- Lower half of the clamp that joins a jetting arm's boom to its upright swing shaft. 40 a year.
- Datum: boom axis along x, above the shaft's centre; depths measured down.
- Boom: 55 mm tube. The upper clamp half pulls down with four M8 screws at x ±19, y ±34.
- Shaft: a flange 67.7 mm across and 8 thick, its top 30 mm down, with M6 threads at x ±10, y ±27 and a 6 mm dowel at (0, 28).
- A stop finger hangs from the underside, 38 mm down, on M6 screws at x ±34, y 23.
- Two buffers reach just above the underside; their near sides are 51.5 mm from the shaft's axis.
- Load: 350 N m of bending from the boom, 200 N m of swing torque. Salt spray.

The buffers limit the radius, so I start from a 96 mm round of 6061-T6. It is turned, then milled with two flats 84 mm apart and a 55 mm half bore for the boom. The split face lies 1 mm below the boom's axis, so the clamp closes on the tube before the halves meet.

A recess 68 mm wide and 8 deep takes the shaft's flange and centres it. It leaves 2.5 mm under the boom at the middle, which the flange backs up.

The shaft screws go in from above before the boom, in pockets under its edges, and stand on 7 mm of metal. The pockets end 23 mm below the boom's axis, where the heads clear the boom by 0.67 mm, and by 0.48 mm when they sit 0.25 mm off centre. At 22 mm they would clear it by only 0.06 mm, and the boom could land on a head that sits off centre. The screws are 16 mm ones cut to 15, so they end flush with the flange's underside. Tightened to 10 N m, each clamps with about 8.3 kN. At a friction of 0.15 the four hold 143 N m of torque, and the dowel takes the other 57. The M8 threads are 21 mm deep, to suit aluminium.

The part in FreeCAD (millimetres):

```python
"""Root base, drawn upside down: z runs down from the boom's axis, and the solid's y is the brief's y reversed."""

import math
import FreeCAD as App
import Part
from FreeCAD import Vector

FINGER_HOLES = [(-34, 23), (34, 23)]
ARM_D = 55
CLAMP_D = 96
CLAMP_FLATS = 84
CLAMP_H = 38
CLAMP_GAP = 1
CLAMP_HOLES = [(x, y) for x in (-19, 19) for y in (-34, 34)]
SHAFT_FLANGE_D = 68
SHAFT_FLANGE_T = 8
SHAFT_SCREWS = [(x, y) for x in (-10, 10) for y in (-27, 27)]  # class A4-80, cut to 15 mm, tightened to 10 N m
SHAFT_DOWEL, SHAFT_SEAT = (0, 28), 15  # the heads' seat, up from the underside: at 16 a head off centre would touch the boom
PITCH = {3: 0.5, 4: 0.7, 5: 0.8, 6: 1, 8: 1.25, 10: 1.5, 12: 1.75, 16: 2}
CLEAR = {4: 4.5, 5: 5.5, 6: 6.6, 8: 9, 10: 11}  # ISO 273
SEAT = {4: 7.5, 5: 9.5, 6: 10.5, 8: 14}  # counterbores for ISO 4762
POINT = math.tan(math.radians(31)) / 2  # height of a drill's point over its diameter
ROOT_SEAT, ROOT_DOWEL = CLAMP_H - SHAFT_FLANGE_T, (SHAFT_DOWEL[0], -SHAFT_DOWEL[1])


def facing(at, way):
    """The place at a point whose z axis points that way."""
    return App.Placement(Vector(*at), App.Rotation(Vector(0, 0, 1), Vector(*way)))


def holes(places, d, depth, core, core_depth, point=True):
    """Drilled holes that run down the z axis of each place: d to depth, then the tap's core to core_depth."""
    drill = [
        Part.makeCylinder(d / 2, depth, Vector(0, 0, -depth)),
        Part.makeCylinder(core / 2, core_depth - depth, Vector(0, 0, -core_depth)),
    ]
    if point:
        tip = core * POINT
        drill.append(Part.makeCone(0, core / 2, tip, Vector(0, 0, -core_depth - tip)))
    drill = drill[0].multiFuse(drill[1:])
    return [drill.transformed(place.toMatrix()) for place in places]


def tapped(places, d, depth):
    """Blind threads: drilled three pitches deeper than they are tapped."""
    return holes(places, d, depth, tap_drill(d), depth + 3 * PITCH[d])


def tap_drill(d):
    return round(d - PITCH[d] + 0.01, 1)


def on(z, points, up=1):
    return [facing((x, y, z), (0, 0, up)) for x, y in points]


CLAMP_TAP = 21
FINGER_TAP = 12
ROOT_FINGER = on(CLAMP_H, [(x, -y) for x, y in FINGER_HOLES])


def rim(shape, d):
    """The circular edges of a diameter on the top face."""
    return [
        e for e in shape.Edges
        if isinstance(e.Curve, Part.Circle)
        and abs(e.Curve.Radius - d / 2) < 1e-6
        and abs(e.Curve.Center.z - CLAMP_H) < 1e-6
    ]


def clamp_half(blank):
    half = blank.common(Part.makeBox(2 * CLAMP_D, CLAMP_FLATS, 4 * CLAMP_D, Vector(-CLAMP_D, -CLAMP_FLATS / 2, -2 * CLAMP_D)))
    return half.cut(Part.makeCylinder(ARM_D / 2, 2 * CLAMP_D, Vector(-CLAMP_D, 0, 0), Vector(1, 0, 0)))


# Turned blank with the shaft flange's recess
blank = Part.makeCylinder(CLAMP_D / 2, CLAMP_H - CLAMP_GAP, Vector(0, 0, CLAMP_GAP))
blank = blank.cut(Part.makeCylinder(SHAFT_FLANGE_D / 2, 2 * SHAFT_FLANGE_T, Vector(0, 0, ROOT_SEAT)))
blank = blank.makeChamfer(0.8, rim(blank, CLAMP_D))
blank = blank.makeChamfer(0.5, rim(blank, SHAFT_FLANGE_D))

base = clamp_half(blank)
base = base.cut(tapped(on(CLAMP_GAP, CLAMP_HOLES, -1), 8, CLAMP_TAP))
base = base.cut(holes(on(0, SHAFT_SCREWS, -1), SEAT[6], CLAMP_H - SHAFT_SEAT, CLEAR[6], ROOT_SEAT, point=False))
base = base.cut(holes(on(ROOT_SEAT, [ROOT_DOWEL]), 6, 7.5, 5.8, 8.5) + tapped(ROOT_FINGER, 6, FINGER_TAP))

result = base.removeSplitter()
Part.show(result)
```
